- Window on the back of a printer's lift-off steel front panel. It travels with the panel, several times a day.
- Datum: x from the panel's middle, z from the table. The panel spans x ±212, z 22 to 518, with 15 mm chamfers, less its upper left corner: a display fills x below -112, z above 417.
- Screwed bushes, 8 mm across and 2.2 mm long under 14 mm heads, stand on the panel's back at x ±35, z 38 and 503. They hold the pane.
- Guide pins 10 mm across, which hang the panel in 10.5 mm holes in the posts: x ±200, z 340.
- Magnets 10 mm across and 2 mm thick, glued to the panel: x ±196, z 100 and 380. They must touch the steel posts behind.
- Screw heads on those posts, 5.7 mm across and 1.65 high: x ±200, z 69.
- About 40 °C inside, room air outside.

Everything on the panel's back has to pass through this pane, and the magnets fix its thickness. At 2 mm the sheet is as thick as they are, so they still reach the posts. It is clear acrylic, laser-cut with its film on.

The outline follows the panel 1 mm further in, with a step at the upper left for the display. The step's inner corner has a 1 mm radius.

Only the four bushes are meant to hold it. Their holes are 10 mm, to let the pane float 1 mm all round as it warms, while each 14 mm head still overlaps it by at least 1 mm. The bush is 0.2 mm longer than the pane is thick, so its screw clamps metal and never squeezes acrylic.

Pins and magnets pass through 13 mm holes, which leave them 1.5 mm all round, more than the bushes' 1 mm. So the pane hangs on the bushes. Holes of 11.5 mm would leave only 0.75 mm, and the pane would sink onto the pins and the glued magnets instead.

Two 10 mm holes are there for the posts' screw heads, and leave 2.15 mm round them. The pane sinks 1 mm on the bushes, and the pins 0.25 mm in the posts, so 0.9 mm stays free above the heads. Holes of 7.5 mm would leave only 0.9 mm to begin with: the pane would catch the heads by 0.35 mm, and the front wouldn't surely close flat.

The part in build123d (millimetres):

```python
"""Front pane, drawn lying down: x from the panel's middle, y is the height above the table, and z the thickness, from the posts (0) to the panel's back."""

from build123d import *

PANE = 2
WALL_HALF, WALL_BOTTOM, WALL_TOP, WALL_CHAMFER = 212, 22, 518, 15
PANE_HOLE = 10
PANE_CLEAR = 10  # round the posts' screw heads: the pane sinks 1 on its bushes, and the pins 0.25 in the posts
PIN_AT = (200, 340)
PIN_D = 10
MAGNET_X, MAGNET_ZS = 196, (100, 380)
HANDLE_PITCH = 70
HANDLE_ZS = (38, 503)
FLOOR_SCREW_Z = 69
TOP_SCREW_Z = 515
END_SCREWS = [(200, FLOOR_SCREW_Z), (205, TOP_SCREW_Z)]
DISPLAY_X, DISPLAY_Z = (-213, -113), (418, 519)
SIDES = (-1, 1)


def outline(points):
    """A closed outline in the sketch that is being built; a third number rounds that corner."""
    face = Face(Wire.make_polygon([p[:2] for p in points]))
    for x, y, r in (p for p in points if len(p) == 3):
        face = face.fillet_2d(r, [face.vertices().sort_by_distance((x, y, 0))[0]])
    return face if face.normal_at().Z > 0 else -face


def chamfered(xs, ys, c):
    (x0, x1), (y0, y1) = xs, ys
    return [(x0 + c, y0), (x1 - c, y0), (x1, y0 + c), (x1, y1 - c), (x1 - c, y1), (x0 + c, y1), (x0, y1 - c), (x0, y0 + c)]


def wall_outline(inset=0):
    return chamfered((inset - WALL_HALF, WALL_HALF - inset), (WALL_BOTTOM + inset, WALL_TOP - inset), WALL_CHAMFER)


def front_outline(inset=0):
    x, z = DISPLAY_X[1] + 1 + inset, DISPLAY_Z[0] - 1 - inset
    points = wall_outline(inset)
    return points[:5] + [(x, WALL_TOP - inset), (x, z, 1), (inset - WALL_HALF, z), points[7]]


def both(points, d):
    return [(s * x, z, d) for x, z in points for s in SIDES]


FRONT_PINS = [PIN_AT]
HANDLE_SCREWS, MAGNETS = [(HANDLE_PITCH / 2, z) for z in HANDLE_ZS], [(MAGNET_X, z) for z in MAGNET_ZS]
edge = front_outline(1)
t = PANE
windows = []
# Pins and magnets get more room than the bushes, so that the pane hangs on the bushes
holes = both(FRONT_PINS, PIN_D + 3) + both(HANDLE_SCREWS, PANE_HOLE) + both(MAGNETS, 13) + both(END_SCREWS[:1], PANE_CLEAR)

with BuildPart() as sheet:
    with BuildSketch():
        add(outline(edge))
        for corners in windows:
            add(outline(corners), mode=Mode.SUBTRACT)
        for x, z, d in holes:
            with Locations((x, z)):
                Circle(d / 2, mode=Mode.SUBTRACT)
    extrude(amount=t)

result = sheet.part
```
